At the heel of a robot's foot two push rods meet, one on each side of an aluminium post. Please design the pin that joins them to it.

From the post's middle plane:

- The post reaches to ±9 mm and has an 8 mm reamed bore.
- On each side follows a rod end's ball, 13 mm wide with an 8 mm bore, out to ±22 mm.
- Retaining washers with M4 countersunk screws go on both ends and must clamp the balls against the post.

Each rod pushes or pulls with up to 2.4 kN as the ankle works, and the direction reverses at every step. The pin has to slide out for service. Dry, indoors. 300 a year.

The rods' load should rest on a plain shank, not on a thread, because it reverses at each step. So the pin goes right through, and the end screws only keep things together.

- Diameter 7.975 mm: it slides into the 8 mm bores with little play.
- Length 43.6 mm. It ends 0.2 mm short of the balls on each side, so the washers press on the balls and not on the pin.
- Each rod acts 6.5 mm outside the post: 2,400 × 6.5 / 49.8 = 313 MPa of bending at the post's face. Quenched and tempered 42CrMo4 yields at 750 MPa, but this load reverses at each step, so fatigue sets the limit. With a tensile strength of 1,000 MPa the steel bears about 450 MPa of reversed bending, which leaves a factor of 1.4.
- The M4 threads are 8 mm deep and their drill holes 10.1 mm, so they stop 2.7 mm short of the post's face. The most loaded section stays solid.

I cut it from bar and turn, drill and tap the two ends.

The model, in build123d:

```python
"""Heel pin. Goes through the post and both rod ends, and carries them on its plain shank. The screws in its ends only keep them on."""

from build123d import *

PITCH = {2: 0.4, 2.5: 0.45, 3: 0.5, 4: 0.7, 5: 0.8, 6: 1.0, 8: 1.25}  # ISO 261 coarse
RUNNING = 0.025
NIP = 0.2  # left open between parts that clamp a bearing's ring, whose width may be 0.12 short
LEAD = 0.4  # lead-in chamfer
HEEL_POST = 9
WIDE_BALL_W = 13
LEVER_PIN_D = 8
CUT = Mode.SUBTRACT
X, Y, Z = Vector(1, 0, 0), Vector(0, 1, 0), Vector(0, 0, 1)
HERE = Location()


def facing(point, way, x=None):
    """A frame at the point, with its z along the way."""
    way = Vector(way).normalized()
    x = x or (Y if abs(way.X) > 0.7 else X)
    return Plane(point, x_dir=x - way * x.dot(way), z_dir=way).location


def turned(*corners, at=HERE, mode=Mode.ADD):
    """Revolves a section through corners (diameter, z), or (diameter, z, chamfer)."""
    with BuildSketch() as section:
        Polygon(*[(c[0] / 2, c[1]) for c in corners], align=None)
        for d, z, size in (c for c in corners if len(c) == 3):
            chamfer(section.vertices().sort_by_distance((d / 2, z, 0))[0], size)
    return revolve(at * Plane.XZ.location * section.sketch, Axis(at.position, Plane(at).z_dir), mode=mode)


def holes(places, *steps):
    """Stepped holes (diameter, depth, ...) that go in along -z of each place."""
    for d, depth in zip(steps[::2], steps[1::2]):
        add([place * Pos(0, 0, -depth) * Solid.make_cylinder(d / 2, depth) for place in places], mode=CUT)


def tapped(places, m, depth):
    """Blind threads, drilled three pitches deeper than they are tapped."""
    holes(places, m, depth, m - PITCH[m], depth + 3 * PITCH[m])


post = HEEL_POST

d, half = LEVER_PIN_D - RUNNING, post + WIDE_BALL_W - NIP
with BuildPart() as pin:
    turned((0, -half), (d, -half, LEAD), (d, half, LEAD), (0, half))
    tapped([facing(Z * side * half, Z * side) for side in (-1, 1)], 4, 8)

result = pin.part
```
